An asparagus picker grips each spear between two foam pads, and this piece carries one pad out from a 5 mm metal plate; the same piece serves on the fixed plate and on the swinging one. From the plate's face, midway between two 5.5 mm holes 15 mm apart vertically, the pad's middle lies 50 mm out on the fixed side and 56.1 mm out on the swinging side; the pad is 45 mm long, 40 mm high and 10 mm thick, is glued on, and its face must stand 17 mm sideways from the holes' line. It presses with 11 N, a blade passes 24 mm below the holes' middle and pushes the spear against the fixed side's pad with up to 70 N, and ten pieces are needed a year, for wet outdoor work.

The pad face must stand 17 mm from the screws and the pad takes 10, so the jaw is 14 mm thick, 7 to each side. It is 40 mm high, like the pad, which leaves 4 mm above the blade.

The pad's far end lies at 72.5 mm on one side and 78.6 on the other. A length of 80 mm covers both, and since the block is symmetrical it fits either plate.

PA12 sintered from powder suits ten a year: light, tough when wet, and free of tooling. Two holes of 6 mm, 12 mm deep, take melted-in M5 inserts. Pressing with 11 N at 56 mm bends the jaw by about 0.04 mm and pulls each insert with 11 × 56 / 7 / 2 = 44 N. The fixed jaw also backs the spear against the blade: 11 + 70 = 81 N at 50 mm bends it by about 0.2 mm and pulls each insert with 81 × 50 / 7 / 2 = 289 N. Round an insert 6 mm across and 8 mm long that is 2 N/mm², which PA12 bears easily.

The model, in FreeCAD:

```python
"""Jaw. The plate's face is z = 0, z runs outward from it and y points up."""

import FreeCAD as App
import Part
from FreeCAD import Vector

JAW = (14, 40, 80)
JAW_HOLES = 7.5


def both(half, middle=0):
    return (middle - half, middle + half)


def block(x0, y0, z0, x1, y1, z1, corner=0):
    body = Part.makeBox(x1 - x0, y1 - y0, z1 - z0, Vector(x0, y0, z0))
    if corner:
        upright = [e for e in body.Edges if e.BoundBox.ZLength > (z1 - z0) / 2]
        body = body.makeFillet(corner, upright)
    return body


def jaw_block(width, height, length):
    jaw = block(-width / 2, -height / 2, 0, width / 2, height / 2, length, corner=1)
    holes = [Part.makeCylinder(6 / 2, 12, Vector(0, y, 0)) for y in both(JAW_HOLES)]  # M5 heat-set inserts
    return jaw.cut(holes)


result = jaw_block(*JAW)
Part.show(result)
```
